A robotic mower needs a large red stop button that anyone finds at once and can hit with a fist. It works a switch on the deck, which is at height 240. Take the switch's axis as x = y = 0, with x forward.

The switch's plunger is 12 across. Its top stands at height 247, it travels 3 mm and it returns with 5 N. The switch must not be driven to its end. The deck has two bearing saddles for a 4 mm hinge at x = 46, height 247. They stand between y = 11.3 and 14.1 on each side, and begin at x = 40. Over them sit two washers, 18 across, at (52.6, ±18), with undersides at height 249.2.

The button shows through the pointed end of an opening in the hood: half width 0 at x = 38, 20 at x = 28, 46 at x = -10. The hood floats 6 mm lengthwise and 5 mm sideways, and no gap should gape there. A knob's rim begins at x = -37. Full sun, rain, grass dust; 20,000 a year.

Hinging the button at its front lets a blow anywhere on it press the switch. Pushed at x = -15, it needs only 5 N x 46/61 = 3.8 N. It is moulded in red ASA, which keeps its colour in the sun, as a hollow triangle with 2 mm walls that stands in the opening's point, clear of the moving hood.

A fist must not load the switch. Three posts under the cap land on the deck when the button has swung 3.2 degrees. The plunger has then gone 46 x tan 3.2° = 2.6 mm of its 3. A fourth post, in the middle, does the pushing.

The hinge pins are moulded on as one 4 mm bar across a tongue. A heel 9 mm ahead of it rests on the deck, so the switch's spring can't lift the button too far. A thin flange runs out under the hood and laps the opening's edge by about 9.5 mm at x = -10, more than the hood sways. At the front it runs on to x = 42: when the hood floats 6 mm forward, the opening's edge beside the tongue moves from about x = 35 to 41, and a flange that ended at x = 37 would bare a gap of about 4 mm on each side. A notch back to x = 39.5, from the tongue to y = 14.5, makes room for each saddle, which fills it to within 0.5 mm.

The model, in build123d:

```python
"""Stop button. A key that lies on the switch. Its posts land on the deck before the switch bottoms, and its heel keeps it from lifting."""

import math
from build123d import *

THIN = 2
RIB = 1.8
DECK_Z = 240
STOP, STOP_X, STOP_FOOT, STOP_TOP = [(31, 0, 9), (-21, 47, 4)], 0, 246.5, 263
STOP_FLANGE = [(39.5, 14.5), (42, 14.5), (42, 24, 6), (-24, 64, 5)]  # lies under the edge of the hood's opening, with a notch beside the tongue for each saddle
PIVOT_X, PIVOT_Z, PIVOT_D, TONGUE, STOP_SWING = 46, 247, 4, 11, 3.2  # the button hinges under the hood
KEEPER = (52.6, 18, 249.2)
STOP_POSTS = [(-13, 31), (-13, -31), (16, 0)]
PLUNGER_Z = 247


def mirrored(half):
    """A whole outline from its left half, which runs from front to rear."""
    return [*half, *((x, -y, *rest) for x, y, *rest in reversed(half) if y)]


def outline(points, z=0, inset=0):
    """A closed wire through corners (x, y, radius), drawn in by inset."""
    corners = [Vector(p[0], p[1], z) for p in points]
    hand = math.copysign(1, sum(a.X * b.Y - b.X * a.Y for a, b in zip(corners, corners[1:] + corners[:1])))
    bends = []
    for k, corner in enumerate(corners):
        u, v = (corner - corners[k - 1]).normalized(), (corners[(k + 1) % len(corners)] - corner).normalized()
        turn = math.atan2(u.cross(v).Z, u.dot(v))
        inward = Vector(-u.Y - v.Y, u.X + v.X).normalized() * hand
        corner += inward * (inset / math.cos(turn / 2))
        if len(points[k]) < 3 or not points[k][2]:
            bends.append((corner,))
            continue
        convex = math.copysign(1, turn * hand)
        radius = max(points[k][2] - inset * convex, 0.5)
        reach = radius * math.tan(abs(turn) / 2)
        bends.append((corner - u * reach, corner + inward * (convex * radius * (1 / math.cos(turn / 2) - 1)), corner + v * reach))
    edges = []
    for bend, after in zip(bends, bends[1:] + bends[:1]):
        if len(bend) > 1:
            edges.append(Edge.make_three_point_arc(*bend))
        edges.append(Edge.make_line(bend[-1], after[0]))
    return Wire(edges)


def slope(degrees):
    return math.tan(math.radians(degrees))


def prism(points, z0, z1, draft=1, inset=0):
    """The outline at z0, narrowing by the draft toward z1."""
    if not draft:
        return Solid.extrude(Face(outline(points, z0, inset)), (0, 0, z1 - z0))
    foot, top = outline(points, z0, inset), outline(points, z1, inset + abs(z1 - z0) * slope(draft))
    sides = [Face(Wire.make_polygon([a @ 0, a @ 1, b @ 1, b @ 0])) if a.geom_type == GeomType.LINE else Face.make_surface_from_curves(a, b) for a, b in zip(foot.edges(), top.edges())]
    return Solid(Shell([Face(foot), *sides, Face(top)]))


def peg(x, y, z0, z1, d, draft=1):
    """A round boss or hole of diameter d at z0, narrowing by the draft toward z1."""
    foot, height = Plane((x, y, z0), z_dir=(0, 0, z1 - z0)), abs(z1 - z0)
    return Solid.make_cone(d / 2, d / 2 - height * slope(draft), height, foot) if draft else Solid.make_cylinder(d / 2, height, foot)


def hole(x, y, z0, z1, d):
    return peg(x, y, z0, z1, d, 0)


def rib(a, b, z0, z1, thick=RIB, draft=0.5):
    """A straight rib from a to b, thick at its root z0."""
    a, b = Vector(*a), Vector(*b)
    across = Vector(a.Y - b.Y, b.X - a.X).normalized() * (thick / 2)
    return prism([tuple(p)[:2] for p in (a + across, a - across, b - across, b + across)], z0, z1, draft)


ceiling, low, high = STOP_TOP - THIN, PIVOT_Z - 1.5, PIVOT_Z + 1.3
with BuildPart() as button:
    add(prism(mirrored(STOP), STOP_FOOT, STOP_TOP, 6))
    fillet(button.edges().group_by(Axis.Z)[-1], 2.5)
    add(prism(mirrored([(PIVOT_X + 11, TONGUE, 2), (15, TONGUE)]), low, high, 0))
    add(prism(mirrored(STOP_FLANGE), STOP_FOOT, high, 0))
    add(Plane.XZ * hole(PIVOT_X, PIVOT_Z, -KEEPER[1] - 3, KEEPER[1] + 3, PIVOT_D))
    add(rib((PIVOT_X + 9, -8), (PIVOT_X + 9, 8), low, DECK_Z + 0.05, 2.4))
    add([prism(mirrored(STOP), STOP_FOOT, ceiling, 6, THIN), prism(mirrored(STOP), STOP_FOOT, DECK_Z, 0, THIN)], mode=Mode.SUBTRACT)
    add([peg(x, y, DECK_Z + (PIVOT_X - x + 1.5) * slope(STOP_SWING), ceiling, 3, -0.5) for x, y in STOP_POSTS] + [peg(STOP_X, 0, PLUNGER_Z, ceiling, 3, -0.5)])

result = button.part
```
